- Inner frame of a drawing toy: joins body and base, carries a tipping deck and the motor that lifts it. Origin: upright axis at table level, y to the rear; mm.
- Body above: rim at z 48, inner radius 50. Screw bosses end there at (±32.7, -32.7) and (±44.6, 12). A 3 mm sprue stub ends there at (13, 33).
- Waist band round the plate: inner radius 49.9 at z 46, 50 at z 48.
- Base posts have sockets 5.8 across, with floors at z 38 and rims at z 39.5, at (±26, -24) and (±29.5, 19.5); 2.6 × 8 screws come up through them.
- Deck hinge: 3 mm pin along x at y 25, z 53.5, up to 10 N down. Deck lugs, 3.4 wide, at x ±22.5.
- Lift motor: 28 mm can from y -41 to -22, shaft to the rear, front of its ears at y -22.8, 4.2 holes at x ±17.5, z 42.3. Its cam sweeps 12 mm round x 0, z 50.3, y -18 to -14.5; a finger on the cam homes on this part at x 13 to 16, z 48.
- Passing through: two 28 mm motors at (±20.5, 0), reaching x ±37.5; a moving 10.3 mm cup at (0, 34); leads with five-way XH plugs at (±23.5, 36.9); a screwdriver at (±33.4, 27.1) and (±11.5, 41.4).

Most of this part is a list of positions that must agree with each other, so one ABS moulding holds them all. It is a 2 mm plate of 99.5 mm diameter against the body's screw bosses. A ring 4 mm high on top centres it in the body, with 0.3 mm of room at its foot.

Four posts hang 8 mm down to meet the base's posts, with pilot holes for the screws. Two lugs at x ±26 grip the hinge pin in 2.96 mm holes, just outside the deck's own lugs, and so limit its side play.

The lift motor is screwed to two lugs under the plate. Screws alone would leave it loose in its 4.2 mm ear holes, so 4 mm spigots on the lugs centre it. Windows above them let the tool reach the spigots, and slides form the holes that lie level.

The openings follow what passes through. The largest is an 81 × 31 mm slot, which leaves the shoulder motors 1.5 mm in front and behind for the deck's tipping. The plate's edge beside the cam stops the cam's finger. A 5 mm hole clears the sprue stub, so its cut needn't be exact.

CAD program (CadQuery, mm):

```python
"""Chassis."""

import math
import cadquery as cq

WALL = 2
DRAFT, FIT_DRAFT = 0.8, 0.55  # of walls, and of bores and journals
GATE_FLAT = 0.6  # an edge gate lies on a flat, so far inside the outline
BOSS_D = 5.6  # screw boss
PILOT_D, CLEAR_D = 2.1, 2.9  # holes for the 2.6 tapping screws
BAND_HI = 48
SPRUE_AT, SPRUE_D = (13, 33), 3  # the body's sprue, under its shelf; it is cut level with the rim, over a hole in the chassis
HEAD_POST_AT = (43, 39)
FLOOR_SCREW_AT = (43, 74.5)  # radius and angle
CABLE_WAY, CABLE_WAY_AT = (15.5, 7), (43.7, 57.5)  # passes a five-way XH plug; radius and angle
CHASSIS_R, CHASSIS_Z = 49.75, BAND_HI - WALL
CHASSIS_SCREWS = [(32.7, -32.7), (-32.7, -32.7), (44.6, 12), (-44.6, 12)]
BASE_POSTS, BASE_POST_TOP = [(26, -24), (-26, -24), (29.5, 19.5), (-29.5, 19.5)], 38
HINGE_Y = 25
HINGE_Z = 53.5
HINGE_D = 3
CHASSIS_LUG_X = 26
LUG_T = 3.4
LIFT_FACE_Y, LIFT_EAR_Z = -22, 42.3  # the lift motor's face and screws
SPIGOT_D, SPIGOT_L = 4, 0.7  # these stand in the lift motor's ears
CAM_R = 8
CAM_THROW = 4
CUP_Y = 34
CUP_BORE = 7.5
CUP_WALL = 1.3
CAN_D = 28
CAN_H = 19
MOTOR_EARS = 35
MOTOR_EAR_T = 0.8
GRIP = 0.04


def sin(a):
    return math.sin(math.radians(a))


def cos(a):
    return math.cos(math.radians(a))


def tan(a):
    return math.tan(math.radians(a))


def polar(r, a, start=(0, 0)):
    return (start[0] + r * cos(a), start[1] + r * sin(a))


HEAD_POSTS, FLOOR_SCREWS, CABLE_WAYS = ([polar(r, a), polar(r, 180 - a)] for r, a in (HEAD_POST_AT, FLOOR_SCREW_AT, CABLE_WAY_AT))
FAR = 130


def drum(z0, z1, d):
    """A straight round from z0 to z1."""
    return cq.Workplane("XY", origin=(0, 0, min(z0, z1))).circle(d / 2).extrude(abs(z1 - z0))


def frustum(z0, z1, d0, d1):
    (z0, d0), (z1, d1) = sorted([(z0, d0), (z1, d1)])
    return cq.Workplane(obj=cq.Solid.makeCone(d0 / 2, d1 / 2, z1 - z0, cq.Vector(0, 0, z0)))


def post(root, tip, d):
    """A drafted boss or core pin, d across at its tip."""
    return frustum(root, tip, d + 2 * abs(tip - root) * tan(DRAFT), d)


def fit(wide, narrow, d):
    """A bore or journal with the least draft, d across at its wide end."""
    return frustum(wide, narrow, d, d - 2 * abs(wide - narrow) * tan(FIT_DRAFT))


def pilot(mouth, end):
    """The hole for a tapping screw, with its lead-in."""
    lead_in = frustum(mouth, mouth + math.copysign(0.3, end - mouth), PILOT_D + 0.6, PILOT_D)
    return fit(mouth, end, PILOT_D).union(lead_in)


def rib(at, size, root, tip):
    """A drafted block, of that size at its root."""
    plane = cq.Plane((*at, root), (1, 0, 0), (0, 0, tip - root))
    return cq.Workplane(plane).rect(*size).extrude(abs(tip - root), taper=DRAFT)


def placed(tool, points):
    """Copies of the tool at those points."""
    return cq.Workplane("XY").pushPoints(points).eachpoint(lambda loc: tool.val().moved(loc))


def cable_way(side, at):
    """One of the leads' two ways through the plate."""
    return (
        cq.Workplane("XY", origin=(*at, CHASSIS_Z))
        .transformed(rotate=(0, 0, side * (CABLE_WAY_AT[1] + 90)))
        .rect(*CABLE_WAY)
        .extrude(WALL)
        .edges("|Z")
        .fillet(2)
    )


top = BAND_HI

# spigot in the body
spigot = (
    cq.Workplane("XZ")
    .polyline([(CHASSIS_R - 1.6, top), (CHASSIS_R, top), (CHASSIS_R - 0.3, top + 4), (CHASSIS_R - 1.5, top + 4)])
    .close()
    .revolve(360, (0, 0, 0), (0, 1, 0))
    .cut(placed(post(top + 4, top, BOSS_D + 5), CHASSIS_SCREWS))
    .cut(rib((0, CHASSIS_R), (17, 6), top + 4, top))  # a gap over the gate's flat
)

plate = (
    cq.Workplane("XY", origin=(0, 0, CHASSIS_Z))
    .circle(CHASSIS_R)
    .extrude(WALL)
    # cut back at the rear, so that what the gate leaves stands clear
    .pushPoints([(0, CHASSIS_R - GATE_FLAT + FAR / 2)])
    .rect(FAR, FAR)
    .cutBlind(WALL)
    # the shoulder motors hang through here
    .pushPoints([(0, 0)])
    .slot2D(81, CAN_D + 3)
    .cutBlind(WALL)
    .pushPoints([(0, LIFT_FACE_Y - CAN_H / 2 + 0.5)])
    .rect(CAN_D + 1, CAN_H + 2)
    .cutBlind(WALL)
    .pushPoints([(0, LIFT_FACE_Y + 4)])
    .rect(2 * (CAM_R + CAM_THROW) + 1.6, 10)
    .cutBlind(WALL)
    # the driver's way to the head's screws
    .pushPoints(HEAD_POSTS + FLOOR_SCREWS)
    .circle(3.2)
    .cutBlind(WALL)
    .pushPoints([(0, CUP_Y)])
    .circle(CUP_BORE / 2 + CUP_WALL + 1)
    .cutBlind(WALL)
    .pushPoints([SPRUE_AT])
    .circle(SPRUE_D / 2 + 1)
    .cutBlind(WALL)
    .pushPoints(CHASSIS_SCREWS)
    .circle(CLEAR_D / 2)
    .cutBlind(WALL)
)
for side, at in zip((1, -1), CABLE_WAYS):
    plate = plate.cut(cable_way(side, at))

chassis = (
    plate.union(spigot)
    .union(placed(post(CHASSIS_Z, BASE_POST_TOP, BOSS_D), BASE_POSTS))
    .cut(placed(pilot(BASE_POST_TOP, CHASSIS_Z), BASE_POSTS))
)

seat = LIFT_FACE_Y - MOTOR_EAR_T
ear_spigot = drum(seat - 0.5, seat + SPIGOT_L - 0.2, SPIGOT_D).union(
    frustum(seat + SPIGOT_L - 0.2, seat + SPIGOT_L, SPIGOT_D, SPIGOT_D - 0.4)
)
ear_bore = fit(seat - 9.1, seat + SPIGOT_L, PILOT_D + 0.1)

for side in (1, -1):
    x = side * CHASSIS_LUG_X
    pin_seat = (
        cq.Workplane("YZ", origin=(x, HINGE_Y, HINGE_Z))
        .circle((HINGE_D - GRIP) / 2)
        .extrude(LUG_T, both=True)
    )
    chassis = chassis.union(rib((x, HINGE_Y), (LUG_T, 7), top, HINGE_Z + 3.5)).cut(pin_seat)

    x = side * MOTOR_EARS / 2
    chassis = (
        chassis
        .union(rib((x, seat - 4.5 + 0.05), (5.8, 9), CHASSIS_Z, LIFT_EAR_Z - 2.8))  # lug for the lift motor
        .cut(rib((x, seat - 4.5), (3, 6), top, LIFT_EAR_Z + 2.6))
        .cut(rib((x, seat + 1.1), (7, 2.2 + 2 * (top - LIFT_EAR_Z) * tan(DRAFT)), top, LIFT_EAR_Z))  # the mould's way to the spigot
        .union(ear_spigot.rotate((0, 0, 0), (1, 0, 0), -90).translate((x, 0, LIFT_EAR_Z)))
        .cut(ear_bore.rotate((0, 0, 0), (1, 0, 0), -90).translate((x, 0, LIFT_EAR_Z)))
    )

result = chassis
```
